A robot's right thigh is split lengthwise; design its outer half. Datum: hip axis on the split face; x to the knee, y forward, z outward.

- **Crank** on the hip axis: swings at 48 mm radius, up to z = 12.5. Its 15 mm journal runs in a 17 mm bush, z = 14 to 22, with 4.8 kN.
- **Rod** from crank to knee: 12 mm thick, centred on the split face; swings back to y = -52.
- **Knee pin** at x = 350: 16 mm, ends at z = 22.5 with an M6 thread; 4.5 kN.
- **Shank** with washers: reaches z = 16.5 and folds forward by 158°. Skid turns twist the knee's fork.
- **Inner half:** M4 screws at (42, -59.5), (72, 14), (120, 1), (160, -1); 4 mm dowels, standing out 5 mm, at (-64, 0) and (172, -1).
- **Tyre:** passes at z = 34 when folded.

100 a year; no money for dies.

Without dies, the shell is milled from 6061-T6 plate: first the inside with all its seats, then the curved outside, which is painted.

The head is 31 mm deep, 3 mm short of the folded wheel, and holds the crank in a 112 mm recess. A 32 mm boss carries the bush; 4.8 kN on 15 x 8 mm is 40 MPa. The waist slims to 23 mm. Inside, its rear wall stays at least 52.6 mm behind the axis, which just lets the rod swing.

At the knee, the cheek is 11.5 mm thick. The pin sits 6 mm deep in it, at 4,500 / (16 x 6) = 47 MPa, and an M6 screw holds it from outside. The front is open from x = 194 for the folding shank. Since skid turns twist the fork there, the front wall runs out in a 16 mm radius, and from x = 150 on the inside is 16.5 mm deep instead of 19, which leaves the waist's side wall 6.5 mm at its thinnest instead of 4.

One dowel has a round hole, the other a slot, so the two can't fight. Five shallow grooves cross the head.

CAD program (FreeCAD, mm):

```python
"""Right outer thigh shell."""

import math
import FreeCAD as App
import Part
from FreeCAD import Vector

THIGH_L = 350
LEAD = 0.5
DOWEL_SLIP = 0.02  # oversize of the reamed hole that slides over a dowel
CLEAR = {2: 2.4, 2.5: 2.9, 3: 3.4, 4: 4.5, 5: 5.5, 6: 6.6}  # ISO 273 medium
THREAD_PITCH = {2: 0.4, 2.5: 0.45, 3: 0.5, 4: 0.7, 5: 0.8, 6: 1, 8: 1.25, 16: 1.5}
KEY_D = 4
KEY_L = 10
HEAD_R, KNEE_R, THIGH_WALL, THIGH_EDGE = 69, 24, 4, 7
THIGH_ARCS = [(0, 0, HEAD_R), (120, -662, -600), (275, 43, 100), (THIGH_L, 0, KNEE_R), (225, 304, -300), (120, 90, -80)]
HEAD_Z, WAIST_Z, FORK_Z, FORK_GAP, ROOM_Z = 31, 23, 28, 16.5, 19  # half widths
THIGH_STEP_X, THIGH_STEP_L, THIGH_STEP_SKEW = 222, 22, 15
GROOVES, GROOVE_W, GROOVE_PITCH, GROOVE_DEPTH, GROOVE_ANGLE = (46, 86, 100, 86, 46), 10, 20.5, 3, 45
FORK_FRONT, FORK_BACK = 194, 284
FORK_ROOT, FORK_RUN_OUT = 150, 16  # where the cheeks thicken inward, and the radius with which the front wall runs out into them
SHELL_SCREWS = [(42, -59.5), (72, 14), (120, 1), (160, -1)]
SHELL_DOWELS, DOWEL_SLOT_L = [(-64, 0), (172, -1)], 4.6  # the outer shell takes the head's dowel in a slot
KNEE_PIN = 16
KNEE_BORE_Z = 22.5
CRANK_BUSH = 17
CRANK_BUSH_Z = 14
CRANK_BUSH_L = 8


def polar(r, angle):
    return r * math.cos(math.radians(angle)), r * math.sin(math.radians(angle))


def up(z):
    return Vector(0, 0, z)


def turned(*steps):
    """A turned piece on the z axis, from corners (diameter, z)."""
    points = [Vector(d / 2, 0, z) for d, z in steps]
    section = Part.Face(Part.makePolygon(points + points[:1]))
    return section.revolve(Vector(0, 0, 0), Vector(0, 0, 1), 360)


def outline(*points):
    """A polygon from corners (x, y) or (x, y, radius), anticlockwise."""
    corners = []
    for before, point, after in zip(points[-1:] + points, points, points[1:] + points[:1]):
        here = Vector(point[0], point[1], 0)
        if len(point) > 2:
            r = point[2]
            u = (Vector(before[0], before[1], 0) - here).normalize()
            v = (Vector(after[0], after[1], 0) - here).normalize()
            half = u.getAngle(v) / 2
            reach = r / math.tan(half)
            corners.append([here + u * reach, here + (u + v).normalize() * (r / math.sin(half) - r), here + v * reach])
        else:
            corners.append([here])
    edges = []
    for corner, onward in zip(corners, corners[1:] + corners[:1]):
        if len(corner) > 1:
            edges.append(Part.Arc(*corner).toShape())
        edges.append(Part.makeLine(corner[-1], onward[0]))
    return Part.Face(Part.Wire(edges))


def belt(circles, inset=0):
    """The outline that runs anticlockwise from arc to arc along their tangents: (x, y, radius), negative for a hollow arc."""
    circles = [(Vector(x, y, 0), r - inset) for x, y, r in circles]
    headings = []
    for (a, ra), (b, rb) in zip(circles, circles[1:] + circles[:1]):
        headings.append(math.atan2(b.y - a.y, b.x - a.x) - math.asin((rb - ra) / (b - a).Length))
    arcs = []
    for (centre, r), before, after in zip(circles, headings[-1:] + headings[:-1], headings):
        turn = (after - before) % (2 * math.pi)
        if r < 0:
            turn -= 2 * math.pi
        angles = (before, before + turn / 2, before + turn)
        arcs.append([centre + Vector(math.sin(h), -math.cos(h), 0) * r for h in angles])
    edges = []
    for arc, onward in zip(arcs, arcs[1:] + arcs[:1]):
        edges += [Part.Arc(*arc).toShape(), Part.makeLine(arc[2], onward[0])]
    return Part.Face(Part.Wire(edges))


def slot(length, width, centre, angle=0):
    x, y = centre
    dx, dy = polar((length - width) / 2, angle)
    return belt([(x - dx, y - dy, width / 2), (x + dx, y + dy, width / 2)])


def pad(x0, x1, y0, y1, r=0):
    """A rectangle between its sides, with round corners."""
    return outline(*[(*p, r) if r else p for p in ((x0, y0), (x1, y0), (x1, y1), (x0, y1))])


def drilled(d, depth):
    """Blind hole with a drill point, upward from z = 0."""
    return turned((0, 0), (d, 0), (d, depth), (0, depth + d / 2 * math.tan(math.radians(31))))


def tapped(m, depth):
    """Blind thread, with the core hole running on below it."""
    core, floor = m - THREAD_PITCH[m], depth + 2 * THREAD_PITCH[m]
    return turned((0, 0), (m, 0), (m, depth), (core, depth), (core, floor), (0, floor + core / 2 * math.tan(math.radians(31))))


def thigh_half():
    """One half of the thigh's outside: a thick head, a slim waist and a step up to the knee fork."""
    skew = App.Rotation(Vector(0, 0, 1), THIGH_STEP_SKEW) * App.Rotation(Vector(1, 0, 0), 90)
    across = skew.multVec(Vector(0, 0, 1))
    side_view = outline((-100, 0), (400, 0), (400, FORK_Z), (THIGH_STEP_X + THIGH_STEP_L, FORK_Z, 15), (THIGH_STEP_X, WAIST_Z, 15), (165, WAIST_Z, 400),
                        (85, HEAD_Z, 300), (-100, HEAD_Z))
    profile = side_view.translated(up(-200)).extrude(up(400)).transformed(App.Placement(Vector(0, 0, 0), skew).toMatrix())
    half = belt(THIGH_ARCS).extrude(up(HEAD_Z + 1)).common(profile).removeSplitter()
    rim = [e for e in half.Edges if e.BoundBox.ZMin > 1
           and abs(e.tangentAt((e.FirstParameter + e.LastParameter) / 2).dot(across)) < 0.999]
    return half.makeFillet(THIGH_EDGE, rim)


def thigh_room(end, depth):
    """The room for crank and rod, round the screw bosses."""
    plan = belt(THIGH_ARCS, THIGH_WALL)
    for boss in (
        pad(end, 400, -100, 100),
        outline((62, 60), (62, 8, 6), (112, -7, 20), (FORK_FRONT - 12, -7, 6), (FORK_FRONT - 12, 60)),
        pad(32, 52, -80, -54.5, 4),
    ):
        plan = plan.cut(boss).Faces[0]
    plan = plan.makeOffset2D(-4).makeOffset2D(4)
    room = plan.extrude(up(depth))
    room = room.cut(Part.makeBox(21, 80, depth, Vector(-80, -40, 0))).removeSplitter()
    corners = [e for e in room.Edges if e.BoundBox.ZLength > depth / 2 and abs(e.CenterOfMass.x + 59) < 0.01]
    return room.makeFillet(10, corners)


def hollow_thigh(half, head_depth, waist_depth):
    fork = pad(FORK_FRONT, 400, -FORK_GAP, FORK_GAP, FORK_RUN_OUT).translated(up(-20)).extrude(up(40))
    fork.rotate(Vector(0, 0, 0), Vector(1, 0, 0), 90)
    for room in (
        thigh_room(FORK_ROOT, waist_depth),
        thigh_room(FORK_BACK + 10, FORK_GAP),
        Part.makeCylinder(56, head_depth),
        pad(FORK_BACK, 400, -100, 100).extrude(up(FORK_GAP)),
        fork,
    ):
        half = half.cut(room).removeSplitter()
    return half


def thigh_grooves():
    grooves = []
    for k, length in enumerate(GROOVES):
        plan = slot(length, GROOVE_W, polar((k - 2) * GROOVE_PITCH, GROOVE_ANGLE + 90), GROOVE_ANGLE)
        groove = plan.translated(up(HEAD_Z - GROOVE_DEPTH)).extrude(up(2 * GROOVE_DEPTH))
        bottom = [e for e in groove.Edges if e.BoundBox.ZMax < HEAD_Z - GROOVE_DEPTH + 0.1]
        grooves.append(groove.makeFillet(GROOVE_DEPTH, bottom))
    return grooves


floor = CRANK_BUSH_Z + CRANK_BUSH_L + 1
shell = hollow_thigh(thigh_half(), HEAD_Z - 5, ROOM_Z)
shell = shell.fuse(turned((CRANK_BUSH, CRANK_BUSH_Z + LEAD), (CRANK_BUSH + 2 * LEAD, CRANK_BUSH_Z), (32, CRANK_BUSH_Z), (32, HEAD_Z - 4),
                          (0, HEAD_Z - 4), (0, floor), (CRANK_BUSH, floor))).removeSplitter()

cuts = thigh_grooves()
knee = turned((0, 0), (KNEE_PIN, 0), (KNEE_PIN, KNEE_BORE_Z), (CLEAR[6], KNEE_BORE_Z), (CLEAR[6], KNEE_BORE_Z + 2), (17, KNEE_BORE_Z + 2), (17, FORK_Z), (0, FORK_Z))
cuts.append(knee.translated(Vector(THIGH_L, 0, 0)))
cuts += [tapped(4, 10).translated(Vector(x, y, 0)) for x, y in SHELL_SCREWS]
cuts.append(slot(DOWEL_SLOT_L, KEY_D + DOWEL_SLIP, SHELL_DOWELS[0]).extrude(up(KEY_L / 2 + 1)))
cuts += [drilled(KEY_D + DOWEL_SLIP, KEY_L / 2 + 1).translated(Vector(x, y, 0)) for x, y in SHELL_DOWELS[1:]]
for tool in cuts:
    shell = shell.cut(tool)

result = shell.removeSplitter()
Part.show(result)
```
